- Supports the free upper end of a fixed gear pin in an aluminium cover, and stops the gear on that pin from rising.
- Datum: the cover's ceiling, on the pin's axis; depth counts up into the cover.
- Cover: a blind reamed seat 6.0 across and 3.7 deep.
- Pin: hardened, ground, 3.97 across, ends 3.6 up. It does not turn, but the cover must lift off it by hand.
- Gear: a hardened steel end face, 8.5 across its teeth, 0.6 below the ceiling. It turns at up to 308 rpm and needs about 0.1 of end float.
- Side load from the pin: up to 800 N at stall.
- Grease present, no water.
- 1,500 a year.

Hardened steel would rub on the bare aluminium ceiling, so the part needs a flange as well as a sleeve. Brass C360 runs well against greased steel and turns quickly from bar, with the bore reamed in the same chucking.

The shank is 6.03 across, a 0.03 press in the 6.0 seat. Pressing closes the 4.0 bore by about 0.015, which leaves 0.015 round the pin: close enough to hold it, loose enough for the cover to lift off. The shank is 3.5 long, so it stops on its flange and not on the bottom of the seat. At 800 N the pressure is about 800 / (4 x 3.5) = 57 MPa, which brass bears at rest.

The flange is 0.5 thick, and that sets the gear's 0.1 of float. It is 7.5 across, wide enough for the gear's end to run on. A countersink in its face guides the pin in when the cover is lowered.

The part in CadQuery (millimetres):

```python
"""Centre bush, drawn upside down: the cover's ceiling is z = 0, and the shank, which goes up into the cover, points to -z."""

import cadquery as cq

LEAD_IN = 0.3
CENTRE_BORE_D = 4
BUSH_WALL, BUSH_GRIP, BUSH_L, FLANGE_W, FLANGE_T = 1, 0.03, 3.5, 1.75, 0.5  # pressed in, a bush keeps 0.015 round its pin, which doesn't turn


def bush_seat_d(bore_d):
    return bore_d + 2 * BUSH_WALL


bore_d = CENTRE_BORE_D

result = (
    cq.Workplane("XY")
    .circle((bush_seat_d(bore_d) + BUSH_GRIP) / 2)
    .extrude(-BUSH_L)
    .faces("<Z")
    .edges()
    .chamfer(LEAD_IN)
    .faces(">Z")
    .workplane()
    .circle(bore_d / 2 + FLANGE_W)
    .extrude(FLANGE_T)
    .faces(">Z")
    .workplane()
    .cskHole(bore_d, bore_d + 2 * LEAD_IN, 90)
)
```
